We need a static seal between an iron gear housing and an aluminium flange. Take the centre of the joint as datum. Both faces are about 60 mm square with 2 mm corners. Two 9 mm counterbores for the housing's own screws, centred 31.5 mm to either side of the datum and 4 mm below it, bite into the edges of the iron face. A 42 mm spigot on the flange passes through the joint into a bore in the housing, where it clamps a ball bearing endways through a shim picked at assembly. The joint's thickness must therefore stay put once the screws are tight.

Four M4 screws pass through on a 70 mm circle, at 45° to the sides. Grease lies inside, dust and some spray outside, and the joint gets warm. Fitters place the seal by hand over the spigot. It should not show beyond the faces. Make it for 2,000 units a year.

A soft rubber sheet would go on creeping under the screws and change the clamp on the bearing. Oil-proof fibre board, 0.5 mm thick, gives by only about a tenth when tightened, and the shim is picked to suit.

The sheet is 59.6 mm square. That is 0.2 mm inside the flange all round and about level with the iron face, which its draft narrows to 59.5 mm, so a small shift doesn't push an edge past the flange. The centre hole is 43 mm, which drops over the 42 mm spigot without catching. The screw holes are 4.5 mm and leave 2.8 mm of board to the nearest edge. The board spans the two bites in the iron face, and about 5.7 mm of it is still clamped between each bite and the centre hole, which keeps the ring of the seal whole.

The outline is flat and has no fine detail, so one stroke of a steel-rule die cuts it.

CAD program (build123d, mm):

```python
"""Adapter gasket."""

import math
from build123d import *

CLEAR = {2: 2.4, 3: 3.4, 4: 4.5, 5: 5.5, 6: 6.6}  # ISO 273 medium
INPUT_BEARING = (20, 42, 12)  # 6004
GASKET = 0.5  # fibre board, which the screws squeeze by a tenth; drawn unsqueezed
PAD_W = 60
PAD_R = 2
BOLT_CIRCLE_D = 70


def polar(radius, angle, centre=(0, 0)):
    return centre[0] + radius * math.cos(math.radians(angle)), centre[1] + radius * math.sin(math.radians(angle))


ADAPTER_HOLES = MOTOR_HOLES = [polar(BOLT_CIRCLE_D / 2, 45 + 90 * k) for k in range(4)]


def adapter_gasket_outline():
    with BuildSketch() as gasket:
        RectangleRounded(PAD_W - 0.4, PAD_W - 0.4, PAD_R)
        Circle(INPUT_BEARING[1] / 2 + 0.5, mode=Mode.SUBTRACT)
        with Locations(*ADAPTER_HOLES):
            Circle(CLEAR[4] / 2, mode=Mode.SUBTRACT)
    return gasket.face()


outline = adapter_gasket_outline()
thickness = GASKET

with BuildPart() as sheet:
    extrude(outline, thickness, dir=(0, 0, 1))

result = sheet.part
```
